At the very end of an aircraft's body, this part holds the propeller motor and lets the cooling air out. Heights are from the body's underside.

- The body ends in a flat face 92 × 52 mm with 7 mm corners. It has M3 threads 38 mm to each side, at heights of 8 and 44 mm.
- The motor's axis is on the centre line at 29 mm. Its base is 32 mm across, with four M3 threads on a 19 mm circle, above, below and beside the axis. The shaft's end needs 7 mm of clearance.
- Three motor leads pass forward close to the motor, in a 9 mm bush.
- Loads: about 20 N of thrust toward the body, 0.6 N m of torque.
- Air from the whole body leaves here; 1,000 mm² is wanted.
- 200 a year, in rain and sun.

Every neighbour is flat against this part, so it can be a plain sheet cut by laser, with no machining. 6061 also carries the motor's heat away, which a plastic plate would not.

The outline repeats the body's end. Two windows, 23 × 27 mm, lie beside the motor, between the upper and lower screws, and give about 1,200 mm² for air. Four 9 mm ports round the motor's centre add to that, and one of them takes the bush for the leads. An 8 mm hole clears the shaft.

Thrust bends the strips above and below the windows, 25 mm wide together. On each side 10 N acts 18 mm from the screws, so 180 N mm over a modulus of 26 mm³ gives 7 MPa at 2.5 mm thickness. Strength is ample.

The part in FreeCAD (millimetres):

```python
"""Motor mount. Y is the height, with the body's underside at Y = 35; the motor sits on the face at Z = 0."""

import math

import FreeCAD as App
import Part
from FreeCAD import Vector

AXIS_Z = 64
HALF, BELLY, DECK, CORNER = 46, 35, 87, 7
FIN_Z = 61
MOUNT_T, MOUNT_SCREWS = 2.5, [(y, z) for y in (-38, 38) for z in (BELLY + 8, DECK - 8)]
MOTOR_CROSS = 19
PORT_D = 9
PORT_R = 14
M3_CLEAR = 3.4


def rounded_plate(x, y, width, height, radius):
    """Plate of the mount's thickness, centred on (x, y), with rounded corners."""
    plate = Part.makeBox(width, height, MOUNT_T, Vector(x - width / 2, y - height / 2, 0))
    corners = [e for e in plate.Edges if e.BoundBox.ZLength > MOUNT_T / 2]
    return plate.makeFillet(radius, corners)


def hole(x, y, radius):
    return Part.makeCylinder(radius, MOUNT_T + 2, Vector(x, y, -1))


def polar(radius, start=0):
    """Four points around the motor's axis."""
    angles = [math.radians(start + 90 * i) for i in range(4)]
    return [(radius * math.cos(a), AXIS_Z + radius * math.sin(a)) for a in angles]


body = rounded_plate(0, (BELLY + DECK) / 2, 2 * HALF, DECK - BELLY, CORNER)

cuts = [hole(x, y, M3_CLEAR / 2) for x, y in MOUNT_SCREWS]
cuts += [rounded_plate(x, FIN_Z, 23, 27, 5) for x in (-31.5, 31.5)]  # cooling air
cuts.append(hole(0, AXIS_Z, 4))
cuts += [hole(x, y, M3_CLEAR / 2) for x, y in polar(MOTOR_CROSS / 2)]
cuts += [hole(x, y, PORT_D / 2) for x, y in polar(PORT_R, 45)]  # phase leads and air

result = body.cut(cuts)
Part.show(result)
```
